- The visible gold foot of a walking tin robot. It hides a small carriage with rollers.
- Datum: foot centre at floor level; x to the side, y back, z up.
- Rollers: 7 mm across and 8 mm long, axles at y = ±18, z = 3.5; the axle heads reach x = ±5.1. They must stand on the floor, and the shell must not.
- Carriage: two upright cheeks, 0.25 mm thick, inner faces at x = ±4.2, top edges at z = 7.75. Each has two tabs 2.5 mm wide, at y = ±6.4, that point up and fold outward.
- Leg: comes in from above, 8 mm wide. As it swings it sweeps 23 mm of depth at z = 8.
- Room: the other foot's centre is 36 mm to the side; length up to 56 mm.
- Held between fingers during winding. No sharp edges in reach.
- Yearly need: 4,000.

A closed shell with rounded corners all round calls for drawing, here from 0.25 mm tinplate. The outline is a long hexagon, 48 mm long and 27.7 mm wide after rounding, so 8.3 mm stays free between the feet. It covers the rollers at both ends.

The rim ends 1.2 mm above the floor, so only the rollers touch. It is a cut edge, 0.25 mm thick, where fingers hold the foot, and the opening's edge is cut the same way; left bare, they would miss the need for no sharp edges. So both are brushed with abrasive nylon ahead of lacquering, until no burr is left and the corners are rounded by about 0.1 mm. The lacquer then covers the steel that the brush lays bare. At 3.4 mm a step of 0.6 mm runs round the wall, which stiffens it where fingers squeeze. Above the step the wall leans in by 7°, so it comes off the punch, and the top edge is rounded to 0.9 mm.

The top is 8 mm high and rests on the cheeks. Its opening is 8.7 × 23.8 mm, which leaves the swinging leg about 0.35 mm at the sides and 0.4 mm at the ends. Four notches widen it to 9.3 mm for the carriage's tabs. These fold down onto the top and hold the shell. It is tinned, then lacquered gold.

The part in FreeCAD (millimetres):

```python
"""Foot shell."""

import math
import FreeCAD as App
import Part
from FreeCAD import Vector

TIN = 0.25  # tinplate: steel DC01, tinned
BEND = 0.2
FOLD = TIN + BEND
TAB_W = 2.5
SLOT_PLAY = 0.15
FOOT_L, FOOT_W, TOE_W, TOE_R, FOOT_SIDE_R = 48, 29.4, 12.6, 3, 14
FOOT_RIM_Z, FOOT_STEP_Z, FOOT_STEP, FOOT_TOP, FOOT_DRAFT, FOOT_EDGE = 1.2, 3.4, 0.6, 8, 7, 0.9
ANKLE_GAP_W = 8.7
ANKLE_GAP_D = 23.8
BRACKET_TAB_Y = 6.4
BRACKET_W = 8.4


def foot_outline(z, inset):
    corners = [
        (Vector(x, y, z), radius)
        for x, y, radius in (
            (FOOT_W / 2, 0, FOOT_SIDE_R),
            (TOE_W / 2, FOOT_L / 2, TOE_R),
            (-TOE_W / 2, FOOT_L / 2, TOE_R),
            (-FOOT_W / 2, 0, FOOT_SIDE_R),
            (-TOE_W / 2, -FOOT_L / 2, TOE_R),
            (TOE_W / 2, -FOOT_L / 2, TOE_R),
        )
    ]
    arcs = []
    for i, (corner, radius) in enumerate(corners):
        before = corners[i - 1][0]
        after = corners[(i + 1) % len(corners)][0]
        # outward normals of the two sides that meet in the corner
        n1 = (corner - before).cross(Vector(0, 0, 1)).normalize()
        n2 = (after - corner).cross(Vector(0, 0, 1)).normalize()
        centre = corner - (n1 + n2) * (radius / (1 + n1.dot(n2)))
        middle = (n1 + n2).normalize()
        r = radius - inset
        arcs.append((centre + n1 * r, centre + middle * r, centre + n2 * r))
    edges = []
    for i, (start, middle, end) in enumerate(arcs):
        edges.append(Part.Arc(start, middle, end).toShape())
        edges.append(Part.LineSegment(end, arcs[(i + 1) % len(arcs)][0]).toShape())
    return Part.Wire(edges)


def foot_form(inset):
    step = FOOT_STEP_Z - inset * math.tan(math.radians(45 / 2))
    wall = FOOT_STEP_Z + FOOT_STEP - inset * math.sin(math.radians((45 + FOOT_DRAFT) / 2)) / math.cos(math.radians((45 - FOOT_DRAFT) / 2))
    top = FOOT_TOP - inset
    wall_inset = inset + wall - step
    top_inset = wall_inset + (top - wall) * math.tan(math.radians(FOOT_DRAFT))
    form = Part.makeLoft(
        [
            foot_outline(FOOT_RIM_Z, inset),
            foot_outline(step, inset),
            foot_outline(wall, wall_inset),
            foot_outline(top, top_inset),
        ],
        True,
        True,
    )
    for z, radius in ((top, FOOT_EDGE - inset), (wall, 2 * TIN + inset), (step, 3 * TIN - inset)):
        edges = [e for e in form.Edges if all(abs(v.Z - z) < 0.01 for v in e.Vertexes)]
        form = form.makeFillet(radius, edges)
    return form


def ankle_opening():
    boxes = []
    for width, depth, y in (
        (ANKLE_GAP_W, ANKLE_GAP_D, 0),
        (BRACKET_W + 2 * FOLD, TAB_W + 2 * SLOT_PLAY, -BRACKET_TAB_Y),
        (BRACKET_W + 2 * FOLD, TAB_W + 2 * SLOT_PLAY, BRACKET_TAB_Y),
    ):
        boxes.append(Part.makeBox(width, depth, 2, Vector(-width / 2, y - depth / 2, FOOT_TOP - 1)))
    return boxes


part = foot_form(0).cut(foot_form(TIN))
for box in ankle_opening():
    part = part.cut(box)
# Rim and opening are brushed before lacquering: no burr, corners rounded by about 0.1 mm

result = part
Part.show(result)
```
